- The steel body between a servo motor's shaft and its magnets; it also closes their magnetic circuit.
- Datum: the core's middle plane and the axis.
- Shaft: 40 mm seat, 0.04 mm oversize, 30 mm long and centred. A key 12 mm wide and 25 long stands 3 mm proud.
- Magnets: two rows of eight, glued on, inner radius 47 mm, 34.5 mm wide, 29 mm long. About 0.9 T leaves their faces.
- Between the rows sits a plastic locating ring, 96.1 mm bore, 2 mm wide.
- Balancing putty is added near 31 mm radius, in two planes.
- Torque 45.1 N m at peak, 3000 rpm.
- One fitter lifts the motor, so spare mass is unwelcome.
- Yearly number: 10,000.

Half of each magnet's flux turns sideways into the rim: 17 mm x 0.9 T needs 9 mm of steel to stay near 1.7 T. So I keep a 9 mm rim under the magnets and relieve both ends to 76 mm inside. Only a 30 mm web remains on the shaft. That takes out 0.77 kg, and the web's two faces hold the putty.

The flux in the core is nearly steady, so solid S235 does, without laminations. It is turned from hollow bar in two set-ups, and its keyway is broached 3.3 mm deep.

The outside is 94 mm to suit the magnets. A rib 2 mm wide and 96 mm across in the middle centres the locating ring.

The press fit and the key share the torque. Alone, the key would see 45.1 / 0.02 = 2.3 kN on about 31 mm², or 72 MPa, which S235 bears.

CAD program (build123d, mm):

```python
"""Rotor core."""

from build123d import *

LAMINATIONS = 120
LAMINATION_T = 0.5
STACK_L = LAMINATIONS * LAMINATION_T
CORE_SEAT_D = 40
CORE_D, CORE_RECESS_D, CORE_WEB, CORE_RIB_D, CORE_RIB_W = 94, 76, 30, 96, 2
CORE_KEY, CORE_KEYWAY = (12, 8, 25), 3.3  # DIN 6885 form A


def outline(points, plane=Plane.XY):
    """A face through the points; a third number rounds that corner."""
    with BuildSketch(plane) as shape:
        area = sum(a[0] * b[1] - a[1] * b[0] for a, b in zip(points, [*points[1:], points[0]]))
        Polygon(*[p[:2] for p in (points if area > 0 else points[::-1])], align=None)
        for x, y, radius in (p for p in points if len(p) > 2):
            fillet(shape.vertices().sort_by_distance((x, y, 0))[0], radius)
    return shape.sketch


def section(points):
    """Half a turned section: (radius, z)."""
    return outline(points, Plane.XZ)


CORE_OUTSIDE = [(CORE_D / 2 - 0.5, STACK_L / 2), (CORE_D / 2, STACK_L / 2 - 0.5), (CORE_D / 2, CORE_RIB_W / 2), (CORE_RIB_D / 2, CORE_RIB_W / 2)]
CORE_INSIDE = [(CORE_RECESS_D / 2 + 0.5, STACK_L / 2), (CORE_RECESS_D / 2, STACK_L / 2 - 0.5), (CORE_RECESS_D / 2, CORE_WEB / 2, 2), (CORE_SEAT_D / 2 + 1, CORE_WEB / 2), (CORE_SEAT_D / 2, CORE_WEB / 2 - 1)]

half = CORE_OUTSIDE[::-1] + CORE_INSIDE
with BuildPart() as core:
    revolve(section(half + [(p[0], -p[1], *p[2:]) for p in half[::-1]]), Axis.Z)
    with Locations((CORE_SEAT_D / 2, 0)):
        Box(2 * CORE_KEYWAY, CORE_KEY[0], CORE_WEB, mode=Mode.SUBTRACT)

result = core.part
```
